All cabinet cables of a welding robot plug in at one plate on the back of its base. Please design that plate.

Datum is the middle of the window it covers, 144 mm wide and 92 mm high, in a machined face 190 by 132 mm. The casting has M5 threads at (±80, ±52). The plate carries:

- a rectangular power housing: flange 140 × 43, cut-out 108 × 35, four M4 screws on 130 × 32;
- two round sockets, signal and welding: body 28 mm, flange 36 mm square, four M3 screws on a 28 mm square;
- a gas union with an M10 × 1 shank and its own nut.

Everything behind the plate must pass through the window. Connectors are screwed on from outside. Expect hand forces from plugging, dust and splashes; the joint gets liquid sealant. Volume is 400 a year.

Two rows fit the window. The power housing takes the upper one, centred at (0, 25), so its cut-out ends 3.5 mm below the window's top edge. The round sockets sit below at x = −48 and 4, the gas union at x = 52, all at y = −27. That leaves 12.5 mm between the upper and lower flanges and 16 mm between the round ones, for fingers on the plugs.

The plate is 174 × 118 mm, which laps the window by 15 mm at the sides and 13 mm above and below for the sealant. It is 3 mm S235: enough for six turns of M3 and four of M4, so the connector screws need no nuts inside. Openings and the 5.5 mm fixing holes are laser cut, and the twelve threads are tapped in a jig. Zinc plating protects the cut edges too.

CAD program (build123d, mm):

```python
"""Connector plate."""

import math
from typing import NamedTuple
from build123d import *

STOCK = 3                   # on machined faces of castings
LEAD = 0.5                  # lead-in chamfer
EDGE = 0.4                  # broken edge
PITCH = {3: 0.5, 4: 0.7, 5: 0.8, 6: 1, 8: 1.25, 10: 1.5, 12: 1.75, 16: 2}
CORE = {3: 2.5, 4: 3.3, 5: 4.2, 6: 5, 8: 6.8, 10: 8.5, 12: 10.2, 16: 14}
CLEAR = {3: 3.4, 4: 4.5, 5: 5.5, 6: 6.6, 8: 9, 10: 11, 12: 13.5, 16: 18}
O_DEPTH = 1.5
O_WIDTH = 2.7


def circle_of(count, diameter, centre=(0, 0), first=None):
    """Spots on a bolt circle, half a step off the axes unless the first angle is given."""
    angles = [math.radians((180 / count if first is None else first) + k * 360 / count) for k in range(count)]
    return [(centre[0] + diameter / 2 * math.cos(a), centre[1] + diameter / 2 * math.sin(a)) for a in angles]


def grid_of(wide, high, centre=(0, 0)):
    return [(centre[0] + a * wide / 2, centre[1] + b * high / 2) for a, b in ((1, 1), (-1, 1), (-1, -1), (1, -1))]


def polar(radius, angle, centre=(0, 0)):
    return circle_of(1, 2 * radius, centre, angle)[0]


BOX_MID = 66
PLATE_SCREWS = grid_of(160, 104, (0, BOX_MID))
ACROSS = {"+X": (0, 1, 0), "-X": (0, -1, 0), "+Y": (-1, 0, 0), "-Y": (1, 0, 0), "+Z": (1, 0, 0), "-Z": (1, 0, 0)}


def sign(side):
    return -1 if side[0] == "-" else 1


def point(side, level, spot=(0, 0)):
    """A spot on a plane across that axis; its two numbers are the other two coordinates, in order."""
    p = list(spot[:2])
    p.insert("XYZ".index(side[-1]), level)
    return Vector(p)


def on(side, level, spot=(0, 0)):
    """The plane at that level and spot which looks toward that side."""
    return Plane(point(side, level, spot), ACROSS[side], point(side, sign(side)))


def arcs(circles, grow=0):
    """A string drawn anticlockwise round circles (a, b, radius; negative in a hollow): each one's start, middle and end."""
    cs = [(a, b, r + grow if r else 0) for a, b, r in circles]
    ways = [math.atan2(q[1] - p[1], q[0] - p[0]) - math.asin((q[2] - p[2]) / math.dist(p[:2], q[:2])) for p, q in zip(cs, cs[1:] + cs[:1])]
    out = []
    for (a, b, r), before, after in zip(cs, ways[-1:] + ways, ways):
        turn = (after - before) % math.tau - (math.tau if r < 0 else 0)
        out.append([(a + r * math.sin(t), b - r * math.cos(t)) for t in (before, before + turn / 2, before + turn)])
    return out


def rounded(corners):
    """The circles of an anticlockwise polygon whose corners are (a, b) or (a, b, radius)."""
    out = []
    for p, c, q in zip(corners[-1:] + corners, corners, corners[1:] + corners[:1]):
        u, v = Vector(c[0] - p[0], c[1] - p[1]).normalized(), Vector(q[0] - c[0], q[1] - c[1]).normalized()
        r = math.copysign(c[2], u.cross(v).Z) if len(c) > 2 else 0
        inward = Vector(-u.Y - v.Y, u.X + v.X) * (r / (1 + u.dot(v)))
        out.append((c[0] + inward.X, c[1] + inward.Y, r))
    return out


def oblong(a0, a1, b0, b1, radius=0):
    return rounded([(a1, b0, radius), (a1, b1, radius), (a0, b1, radius), (a0, b0, radius)])


def centred(spot, size, radius=0):
    return oblong(spot[0] - size[0] / 2, spot[0] + size[0] / 2, spot[1] - size[1] / 2, spot[1] + size[1] / 2, radius)


def string(circles, place, grow=0):
    runs, edges = arcs(circles, grow), []
    for run, following in zip(runs, runs[1:] + runs[:1]):
        if math.dist(run[0], run[1]) > 1e-6:
            edges.append(Edge.make_three_point_arc(*map(place, run)))
        if math.dist(run[2], following[0]) > 1e-6:
            edges.append(Edge.make_line(place(run[2]), place(following[0])))
    return Face(Wire(edges))


def sketch(side, level, circles, grow=0):
    """The outline round those circles as a face at that level."""
    if len(circles) == 1:
        return Face(Wire.make_circle(circles[0][2] + grow, on("+" + side[-1], level, circles[0])))
    return string(circles, lambda p: point(side, level, p), grow)


def prism(axis, start, end, circles, grow=0, mode=Mode.ADD):
    extrude(sketch(axis, start, circles, grow), abs(end - start), dir=point(axis, math.copysign(1, end - start)), mode=mode)


def turned(axis, profile, spot=(0, 0), mode=Mode.ADD):
    """Revolves an anticlockwise profile of (radius, level) or (radius, level, fillet) about the axis through that spot."""
    across = Vector(0, 0, 1) if axis == "X" else Vector(1, 0, 0)
    revolve(string(rounded(profile), lambda p: point(axis, p[1], spot) + across * p[0]), Axis(point(axis, 0, spot), point(axis, 1)), mode=mode)


def ring(inside, outside, start, end):
    return [(inside / 2, start), (outside / 2, start), (outside / 2, end), (inside / 2, end)]


class Facing(NamedTuple):
    """An open flat face: all inside the outline is cut down to level. hollow: the diameter that holds no metal."""
    name: str
    side: str
    level: float
    outline: list
    hollow: float = 0
    over: float = STOCK + 2


class Pocket(NamedTuple):
    """A recess with an outline of circles, cut from over above level to depth below it."""
    name: str
    side: str
    level: float
    outline: list
    depth: float
    over: float = 0


class Seat(NamedTuple):
    """Round recesses. cored: the diameter already open; a fit is finished to H7 and has a lead-in."""
    name: str
    side: str
    level: float
    spots: list
    d: float
    depth: float
    cored: float = 0
    over: float = 0
    fit: bool = False
    lead: bool = True


class Lead(NamedTuple):
    """The lead-in at the mouth of a bore that is cut from its other end."""
    name: str
    side: str
    level: float
    spots: list
    d: float


class Rim(NamedTuple):
    """The outer edge of a cut face, which is broken. Of a round one, span gives the angles between which the tool has room."""
    name: str
    side: str
    level: float
    outline: list
    span: tuple = (0, 360)


class Groove(NamedTuple):
    """The face groove of an O-ring with the bore d."""
    name: str
    side: str
    level: float
    spots: list
    d: float


class Holes(NamedTuple):
    """Holes of a kind: "drill", "ream" or "tap" (d is then the thread)."""
    name: str
    side: str
    level: float
    spots: list
    d: float
    depth: float
    kind: str = "drill"
    through: bool = False

    def drilled(self):
        return self.depth + (0 if self.through or self.kind == "drill" else 1 if self.kind == "ream" else 3 * PITCH[self.d])


def machine(cuts):
    """Takes the machined features out of the part that is being built."""
    for cut in cuts:
        out = sign(cut.side)
        if isinstance(cut, Facing):
            prism(cut.side, cut.level, cut.level + out * cut.over, cut.outline, mode=Mode.SUBTRACT)
        elif isinstance(cut, Pocket):
            prism(cut.side, cut.level + out * cut.over, cut.level - out * cut.depth, cut.outline, mode=Mode.SUBTRACT)
        elif isinstance(cut, Rim) and len(cut.outline) > 1:
            border = sketch(cut.side, cut.level, cut.outline).outer_wire()
            chamfer([e for e in edges() if all(border.distance_to(e @ t) < EDGE for t in (0, 0.5, 1))], EDGE)
        elif isinstance(cut, Rim):
            (*centre, r), (first, last) = cut.outline[0], cut.span
            wedge = [point(cut.side, cut.level + out * b * EDGE, polar(r + a * EDGE, first, centre)) for a, b in ((-2, 1), (1, -2), (1, 1))]
            axis = Axis(point(cut.side, 0, centre), point(cut.side, 0, (1, 0)).cross(point(cut.side, 0, (0, 1))))
            revolve(Face(Wire.make_polygon(wedge)), axis, last - first, mode=Mode.SUBTRACT)
        elif isinstance(cut, Groove):
            for spot in cut.spots:
                turned(cut.side[1], ring(cut.d, cut.d + 2 * O_WIDTH, *sorted((cut.level, cut.level - out * O_DEPTH))), spot, Mode.SUBTRACT)
        else:
            r = cut.d / 2
            if isinstance(cut, Lead):
                steps = [(r, -LEAD), (r + LEAD, 0)]
            elif isinstance(cut, Seat):
                steps = [(r, -cut.depth), (r, -LEAD), (r + LEAD, 0)] if cut.fit and cut.lead else [(r, -cut.depth), (r, cut.over)]
            elif cut.kind == "tap" and not cut.through:
                steps = [(CORE[cut.d] / 2, -cut.drilled()), (CORE[cut.d] / 2, -cut.depth), (r, -cut.depth), (r, 0)]
            else:
                steps = [(r, -cut.drilled()), (r, 0)]
            half = Face(Wire.make_polygon([(a, 0, b) for a, b in [(0, steps[0][1]), *steps, (0, steps[-1][1])]]))
            tool = Solid.revolve(half, 360, Axis.Z)
            add([tool.moved(on(cut.side, cut.level, s).location) for s in cut.spots], mode=Mode.SUBTRACT)


def plate(thickness, outline, cutouts=(), holes=()):
    """A cut plate on z = 0: its outline, its cut-outs (each an outline), and the holes that are drilled afterwards."""
    prism("Z", 0, thickness, outline)
    if cutouts:
        extrude([sketch("Z", 0, c) for c in cutouts], thickness, dir=(0, 0, 1), mode=Mode.SUBTRACT)
    machine(holes)


def round_holes(spots, d):
    return [[(*s, d / 2)] for s in spots]


def tapped(thickness, spots, size):
    return Holes(f"M{size} threads", "+Z", thickness, spots, size, thickness, "tap", True)


PANEL_T, SOCKET_D, SOCKET_SCREWS = 3, 28, 28
POWER, SIGNAL, WELDING, GAS_UNION = (0, 25), (-48, -27), (4, -27), (52, -27)
POWER_CUTOUT, POWER_PITCH = (108, 35), (130, 32)        # of a size 24B bulkhead housing
PANEL_SCREWS, ROUND_SCREWS = [(a, b - BOX_MID) for a, b in PLATE_SCREWS], [p for s in (SIGNAL, WELDING) for p in grid_of(SOCKET_SCREWS, SOCKET_SCREWS, s)]
PANEL = (PANEL_T, centred((0, 0), (174, 118), 6),
         [centred(POWER, POWER_CUTOUT, 2), *round_holes([SIGNAL, WELDING], SOCKET_D + 0.5), *round_holes(PANEL_SCREWS, CLEAR[5]), *round_holes([GAS_UNION], 10.4)],
         [tapped(PANEL_T, ROUND_SCREWS, 3), tapped(PANEL_T, grid_of(*POWER_PITCH, POWER), 4)])

with BuildPart() as part:
    plate(*PANEL)

result = part.part
```
